An actuator's gearbox has a ball clutch that slips when the rod meets an obstacle. This plate turns with the shaft and drives the balls. Measure from the step where the shaft's flats begin.

- Shaft: 10 mm across, with two flats 8.4 mm apart. The step is the plate's stop.
- Balls: six, 5 mm across, on a 23 mm circle.
- Gear: runs loose on the shaft. It has six 3 mm holes on the same circle, and its face is at 6.3 mm when engaged. Springs press it on the balls with 125 N, and it can back off by up to 1 mm.
- Slip torque: 1.6 N m at up to 800 rpm. The balls must stay in the plate while the gear rides over them.
- Free radius round the shaft: 20 mm.
- Greased, -25 to +65 C.
- Quantity: 5,000 a year.

Every feature runs straight through or opens to one face, so the plate can be pressed in one stroke. It is sintered steel, hardened because the balls hammer it at each slip.

The plate is 5.3 mm thick. Its pockets are 3.5 mm deep, which puts each ball's centre 1 mm below the face: the side force pushes into the pocket's wall and not over its rim. The balls stand 1.5 mm proud. With the gear 1 mm away they enter its holes by 0.5 mm, and that is all the gear has to back off.

At 1.6 N m each ball carries 1.6 / (6 x 0.0115) = 23 N. The pockets are 5.2 mm across, with a 1 mm radius at the root. At 33 mm outside, 2.4 mm of wall is left beyond them.

The bore copies the shaft's flats with 0.12 mm of play, so the plate slides on by hand.

CAD program (FreeCAD, mm):

```python
"""Clutch plate."""

import math

import FreeCAD as App
import Part
from FreeCAD import Vector


def polar(r, angle):
    return (round(r * math.cos(math.radians(angle)), 3), round(r * math.sin(math.radians(angle)), 3))


CLUTCH_SEAT_D = 10
CLUTCH_FLATS = 8.4
PLATE_D = 33
PLATE_T = 5.3
POCKET_DEPTH = 3.5
BALL_POCKET = 5.2
BALLS = [polar(11.5, 60 * k) for k in range(6)]


def posts(places, d, z0, z1):
    """Round bosses or holes, d across, between z0 and z1."""
    return [Part.makeCylinder(d / 2, abs(z1 - z0), Vector(x, y, min(z0, z1))) for x, y in places]


def blend_roots(part, z, r):
    """Rounds the edges of the faces at height z, where walls, ribs and bosses leave a floor."""
    return part.makeFillet(r, [e for e in part.Edges if abs(e.CenterOfMass.z - z) < 0.01])


def plate_bore():
    r = CLUTCH_SEAT_D / 2 + 0.06
    y = (CLUTCH_FLATS + 0.12) / 2
    x = math.sqrt(r**2 - y**2)
    wire = Part.Wire([
        Part.LineSegment(Vector(-x, -y, 0), Vector(x, -y, 0)).toShape(),
        Part.Arc(Vector(x, -y, 0), Vector(r, 0, 0), Vector(x, y, 0)).toShape(),
        Part.LineSegment(Vector(x, y, 0), Vector(-x, y, 0)).toShape(),
        Part.Arc(Vector(-x, y, 0), Vector(-r, 0, 0), Vector(-x, -y, 0)).toShape(),
    ])
    return Part.Face(wire)


plate = Part.makeCylinder(PLATE_D / 2, PLATE_T)
plate = plate.cut(plate_bore().extrude(Vector(0, 0, PLATE_T)))
plate = plate.cut(posts(BALLS, BALL_POCKET, PLATE_T, PLATE_T - POCKET_DEPTH))
plate = blend_roots(plate, PLATE_T - POCKET_DEPTH, 1)

result = plate
Part.show(result)
```
